- This part holds the top edge of a rubber stone flap across the end of a mower.
- Datum: the underside of the end box, at the middle of its width, in line with the box's outer end face.
- It spans two side plates whose inner faces are 748 mm apart. They reach 72 below the box at this end.
- The flap is 5 thick and is pressed on by a 3 mm steel strip, 41 high, whose top edge is 2 below the datum.
- Bolt line: 22.5 below the datum, eight bolts at 102 pitch, symmetrical about the middle. The six inner ones are M6, the two end ones M10.
- Bolts go in from outside; nobody can hold a nut behind.
- Small pads, 4 thick, are welded behind the two end holes.
- Grass and stumps push the flap, which bends away. Wet and muddy.
- 600 a year.

Nobody can reach behind, so the bar itself has to carry the threads. That sets its thickness: 6 mm of S235 gives the M6 bolts one diameter of thread. For the M10 bolts 6 mm is short, so they are tapped through bar and pad together, for 10 mm.

The bar is a plain laser-cut strip, 748 × 43 × 6 mm. It fills the width between the side plates and is welded to them at its ends. Its top edge meets the box's underside and is welded there too, which keeps a long, thin bar from bowing between bolts. It reaches 43 below the box, level with the lower edge of the clamping strip, so the rubber is backed over the strip's full height.

Holes are tapped after welding, so that heat cannot pull the threads or the pads out of line. Powder coat follows, with the threads plugged, since the coat would otherwise keep the bolts out.

The part in OpenSCAD (millimetres):

```openscad
// Backing bar. Its origin is on the bolt line, 22.5 below the box's underside, in the bar's outer face; y points up and z outward.

$fn = 96;

half_width = 380;
side_plate = 6;
half_inside = half_width - side_plate;
flap_top = -2;
strip_height = 41;
strip_pitch = 102;
backing_thick = 6;
strip_bolts = [for (k = [0:7]) [(k - 3.5) * strip_pitch, k == 0 || k == 7 ? 10 : 6]];
eps = 0.01;

module bar() {
    difference() {
        translate([-half_inside, -strip_height / 2, -backing_thick])
            cube([2 * half_inside, strip_height - flap_top, backing_thick]);
        for (bolt = strip_bolts)
            translate([bolt[0], 0, -backing_thick - eps])
                cylinder(d = bolt[1], h = backing_thick + 2 * eps);
    }
}

bar();
```
